This ring closes the latch chamber of an emergency stop for good and keeps water out of it. Heights are from the panel's face.

- Collar of the stop's body: nylon that lets an infrared laser through. Its plain bore grows from 24.97 mm at 9.1 to 25.03 mm at 11.1.
- Below: two catches reaching 8.95, in channels whose straight outer walls lie 4.7 mm either side of the centre line, tops at 9.1. A striker, 13.2 mm over its lips, turns there and must stop at 10.4.
- Through the middle: an 8 mm shaft, sliding 6 mm and turning 70°, with an 8 x 1.5 O-ring.
- Above: a 15 x 0.5 mm washer at 13.6 under a lifting spring; around it a torsion spring of 1.2 mm wire, 20.4 mm inside, its end hooked inward at height 14.9, 2.4 mm off centre, with about 90 N mm at rest and 180 N mm at full twist.

20,000 a year.

The collar passes a laser, so this part is carbon-black nylon that absorbs it, and the two are welded all round. The rim follows the bore's taper and is 0.04 mm larger in radius, because the faces must touch to weld. Two small pegs below lie against one channel wall and set the angle before welding.

An underside recess, 6.8 mm in radius, clears the striker's lips, and its roof at 10.4 stops them. The O-ring's gland is 10.6 mm wide, which leaves 1.3 mm for a 1.5 mm cord, a 13% squeeze. That is light, so the shaft still turns back easily. The gland is open at the top and the washer closes it, so the mould needs no undercut.

A ring 18 mm across rises to 17 inside the torsion spring. It keeps the coil central, with 1.2 mm to spare at rest and 0.7 mm at full twist, when the coil's four turns have tightened to 19.4 mm inside. It has a 1.5 mm slot for the hook.

The model, in CadQuery:

```python
"""Retainer. Pushed tight into the collar and laser-welded all round. It holds the catches down and carries the seal, so that the latch stays dry."""

from math import radians, tan
import cadquery as cq

DRAFT = 0.6
PLAY = 0.15
LATCH = 4.4
COLLAR_BORE = 12.4
STOP_FLOOR = 3
CATCH = 5.9
CATCH_Z = 6
STRIKER_TOP = CATCH_Z + LATCH
LIP_ROOM = 6.8
SHAFT_R = 4
GLAND_R = 5.3
GLAND_Z = 11.6
WASHER_Z = 13.6
RETAINER_Z, RETAINER_T, RETAINER_GRIP = 9.1, 2, 0.04
ARBOR_BORE, ARBOR_R, ARBOR_TOP = 7.7, 9, 17
COIL_WIRE = 1.2
COIL_BEND = 2.4
COIL_Z = 14.9


def collar_bore(z, more=0):
    """Radius and height of a point on the collar's plain, drafted bore."""
    return COLLAR_BORE + more + (z - STOP_FLOOR) * tan(radians(0.8)), z


brim = RETAINER_Z + RETAINER_T
arbor_draft = (ARBOR_TOP - GLAND_Z) * tan(radians(DRAFT))
hook_z = COIL_Z - COIL_WIRE / 2 - 0.1

# the disc, the gland and the ring that centres one end of the twist spring
body = (
    cq.Workplane("XZ")
    .polyline([
        (LIP_ROOM, RETAINER_Z),
        collar_bore(RETAINER_Z, RETAINER_GRIP),
        collar_bore(brim, RETAINER_GRIP),
        (ARBOR_R, brim),
        (ARBOR_R, GLAND_Z),
        (ARBOR_R - arbor_draft, ARBOR_TOP),
        (ARBOR_BORE + arbor_draft, ARBOR_TOP),
        (ARBOR_BORE, GLAND_Z),
        (GLAND_R + 1.3, GLAND_Z),
        (GLAND_R + 1.3, WASHER_Z),
        (GLAND_R, WASHER_Z),
        (GLAND_R, GLAND_Z),
        (SHAFT_R + PLAY, GLAND_Z),
        (SHAFT_R + PLAY, STRIKER_TOP),
        (LIP_ROOM, STRIKER_TOP),
    ])
    .close()
    .revolve(360, (0, 0, 0), (0, 1, 0))
)

# slot for the spring's hook
slot = (
    cq.Workplane("XY", origin=(ARBOR_R, COIL_BEND, hook_z))
    .rect(4, COIL_WIRE + 0.3)
    .extrude(ARBOR_TOP - hook_z, taper=-DRAFT)
)

# pegs beside a channel's wall set its angle
pegs = (
    cq.Workplane("XY", origin=(0, 0, RETAINER_Z))
    .pushPoints([(8.5, CATCH / 2 + 2.85), (-8.5, CATCH / 2 + 2.85)])
    .circle(1)
    .extrude(-2.5, taper=DRAFT)
)

result = body.cut(slot).union(pegs)
```
